- Middle gear of a toy's reduction: a 10-tooth pinion drives it, and it drives a 34-tooth wheel. It must slow the motion 3:1 at the first mesh and 34:9 at the second.
- Teeth: module 0.3, 20 degrees. The driving pinion is shifted outward by 0.45 module, the driven wheel inward by 0.45.
- It turns on a fixed steel pin of 1.0 mm. Datum: its lower end, along the pin.
- Fixed posts face it at -0.1 and 3.4 mm.
- Driving pinion: 6.0 mm away, from 1.8 to 3.7 mm. Above it, up to 4.9 mm, its gear has a wheel 8.4 mm across, which reaches over this one.
- Driven wheel: 6.45 mm away, from 0.5 to 1.7 mm. Above 1.8 mm a post 3.1 mm across stands on that wheel's axis.
- Speed 1,960 rpm, both ways. Torque 0.4 mN m running, 1.8 at the overload clutch's limit.
- 200,000 a year.

The ratios fix 30 and 9 teeth, and I mould both in one piece of acetal, which runs on steel with a trace of grease. Nine teeth would be undercut, so the pinion is shifted outward by 0.45 module and the wheel inward, to suit their mates. At 1.8 mN m the pinion's teeth carry 1.8/1.35 = 1.3 N.

The wheel is 1.2 mm wide and 9.3 across its tips, which passes the neighbouring post by about 0.2 mm. The pinion is 1.9 long and overlaps the driven wheel by at least 0.3 at each side, so end play never narrows the contact.

A 2.1 mm thrust ring, 0.2 high, keeps the teeth off the lower post. The bore is 1.05. Three pin gates fill the wheel evenly and keep it round. They sit in a ring sunk 0.3 mm into the upper face, where their stubs can't rub on the wheel above the driving pinion. End play can bring that wheel within 0.2 mm of the face.

The model, in CadQuery:

```python
"""Second gear."""

import math
import cadquery as cq

LEAD_IN = 0.2
MODULE, PRESSURE_ANGLE, SHIFT, BACKLASH, PINION_ADDENDUM = 0.3, 20, 0.45, 0.06, 0.9
PINIONS, WHEELS = (9, 10, 9, 10), (27, 30, 34, 37)  # stage by stage, from the motor
WHEEL_W, WHEEL_Z = (1.2, 1.2, 1.2, 2.2), (6.6, 5, 3.4, 0.8)
OVERHANG = 0.3
THRUST_D = 2.1
THRUST_L = 0.2
GATE_R, GATE_WELL_W, GATE_WELL_DEPTH = 2.2, 1.2, 0.3  # a sunk ring keeps the marks of the gates under a wheel's face
SHAFT_BORE = 1.05


def polar(length, angle, start=(0, 0)):
    return start[0] + length * math.cos(math.radians(angle)), start[1] + length * math.sin(math.radians(angle))


GEAR_SPANS = [(WHEEL_Z[k + 1] - OVERHANG - THRUST_L, WHEEL_Z[k] + WHEEL_W[k]) for k in range(3)]


def hole(d, depth):
    """A straight hole with a lead-in, up from the origin."""
    lead_in = cq.Solid.makeCone(d / 2 + LEAD_IN * math.tan(math.radians(40)), d / 2, LEAD_IN)
    return cq.Workplane("XY").circle(d / 2).extrude(depth).union(cq.Workplane(obj=lead_in))


def teeth(count, z):
    """Involute teeth with round roots, the first on X. Pinions are shifted outward and wheels inward."""
    pinion, pitch, alpha = count < 17, MODULE * count / 2, math.radians(PRESSURE_ANGLE)
    shift, base = SHIFT if pinion else -SHIFT, pitch * math.cos(alpha)
    root, tip = pitch + MODULE * (shift - 1.25), pitch + MODULE * (shift + (PINION_ADDENDUM if pinion else 1))
    thickness = MODULE * (math.pi / 2 + 2 * shift * math.tan(alpha)) - BACKLASH / 2

    def flank(r, turn, way):
        roll = math.acos(min(base / r, 1))
        return polar(r, turn + way * math.degrees(thickness / (2 * pitch) + math.tan(alpha) - alpha - math.tan(roll) + roll))

    foot = root + MODULE / 4
    low = max(base, foot)
    middle = (low + tip) / 2
    gear = cq.Workplane("XY").workplane(offset=z).moveTo(*flank(foot, 0, -1))
    for turn in (360 * k / count for k in range(count)):
        if base > foot:
            gear = gear.lineTo(*flank(base, turn, -1))
        gear = (
            gear.threePointArc(flank(middle, turn, -1), flank(tip, turn, -1))
            .lineTo(*flank(tip, turn, 1))
            .threePointArc(flank(middle, turn, 1), flank(low, turn, 1))
        )
        if base > foot:
            gear = gear.lineTo(*flank(foot, turn, 1))
        gear = gear.threePointArc(polar(root, turn + 180 / count), flank(foot, turn + 360 / count, -1))
    return gear.close()


def gate_well(face, r=GATE_R):
    """The sunk ring in a face that looks up."""
    return (
        cq.Workplane("XY")
        .workplane(offset=face)
        .circle(r + GATE_WELL_W / 2)
        .circle(r - GATE_WELL_W / 2)
        .extrude(-GATE_WELL_DEPTH)
    )


stage = 1

length = GEAR_SPANS[stage][1] - GEAR_SPANS[stage][0]
wheel = teeth(WHEELS[stage], length).extrude(-WHEEL_W[stage])
pinion = teeth(PINIONS[stage + 1], THRUST_L).extrude(length - WHEEL_W[stage] - THRUST_L)
thrust = cq.Workplane("XY").circle(THRUST_D / 2).extrude(THRUST_L)

result = (
    wheel.union(pinion)
    .union(thrust)
    .cut(hole(SHAFT_BORE, length))
    .cut(gate_well(length))
)
```
